After a servo motor's stator is wound, every slot needs closing, so that no wire can creep out toward the spinning rotor or reach the bare tooth tips.

- Datum: the motor's axis. The bore's radius is 31 mm, and nothing may stand inside it.
- The slot's mouth is 2.2 mm wide up to radius 32 mm. Behind it the slot is 4.2 mm wide, with walls opening by 7.5° each side.
- A 0.25 mm film lines the walls from radius 32.2 mm outward.
- The core is 60 mm long; the film stands out 2 mm at each end.
- The piece is slid in endways over 30 packed wires.
- At least 3 mm of surface path from copper to steel, at 310 V.
- Varnished in place, below 130 °C; 240,000 a year.

A flat strip would close the mouth but leave only a short path round its edge to the steel. I use a U that cups over the wires inside the film. Its legs lap the film by 2.5 mm, and with the 1.3 mm of film left uncovered the path through the mouth comes to about 3.8 mm.

The section never changes, so it is drawn as polyester profile and simply cut to length. The wall is 0.5 mm, stiff enough to be pushed 66 mm along the slot over the wires. That length stands out 3 mm at each end. A 64 mm wedge, flush with the film's 2 mm, is too short: round its ends the path is 2 mm of overhang plus the 0.5 mm wall, 2.5 mm against the 3 mm needed. With 3 mm of overhang it is 3.5 mm.

The film needs the same. Over its edge the path is only 2 mm plus its own 0.25 mm, 2.25 mm, and stays so until the film is longer too. I ask its designer for 66 mm, which makes the path 3.25 mm and brings film and wedge flush again. Of the coils' designer I ask that the wires run straight to 3 mm from the core, 1 mm further than now, before they lean over into the end turns.

The round back has an outside radius of about 2.06 mm and bears behind the tooth tips. Its crown dips into the mouth to radius 31.7 mm, 0.7 mm short of the bore, so it cannot meet the rotor. The legs follow the 7.5° walls.

The model, in CadQuery:

```python
"""Slot wedge. It cups over the wires inside the liner: from copper to iron are 3.8 mm of creepage through the slot's mouth, and 3.5 mm round the wedge's ends."""

import math
import cadquery as cq

CORE_L = 60
SLOTS = 24
TOOTH_W = 4.2
SLOT_HALF = 180 / SLOTS
FILM_T = 0.25
LINER_OUT = 3  # for wedge and film alike; 2 leaves too short a path round their ends
WEDGE_CENTRE, WEDGE_LEG, WEDGE_T = 33.8, 2.5, 0.5  # a U inside the liner, which it laps by its legs
WEDGE_R = WEDGE_CENTRE * math.sin(math.radians(SLOT_HALF)) - TOOTH_W / 2 - FILM_T


def polar(radius, angle):
    return radius * math.cos(math.radians(angle)), radius * math.sin(math.radians(angle))


def turned(corners, angle):
    c, s = polar(1, angle)
    return [(x * c - y * s, x * s + y * c) for x, y in corners]


def u_rim(radius):
    """One rim of the wedge's section, about the bend's centre: the leg's end, the bend's start, its crown, its end and the other leg's end."""
    (ex, ey), (dx, dy) = turned([(WEDGE_LEG, radius), (0, radius)], SLOT_HALF)
    return [(ex, ey), (dx, dy), (-radius, 0), (dx, -dy), (ex, -ey)]


outer = u_rim(WEDGE_R)
inner = u_rim(WEDGE_R - WEDGE_T)

wedge = (
    cq.Workplane("XY", origin=(WEDGE_CENTRE, 0, 0))
    .moveTo(*outer[0])
    .lineTo(*outer[1])
    .threePointArc(outer[2], outer[3])
    .lineTo(*outer[4])
    .lineTo(*inner[4])
    .lineTo(*inner[3])
    .threePointArc(inner[2], inner[1])
    .lineTo(*inner[0])
    .close()
    .extrude(CORE_L / 2 + LINER_OUT, both=True)
)

result = wedge
```
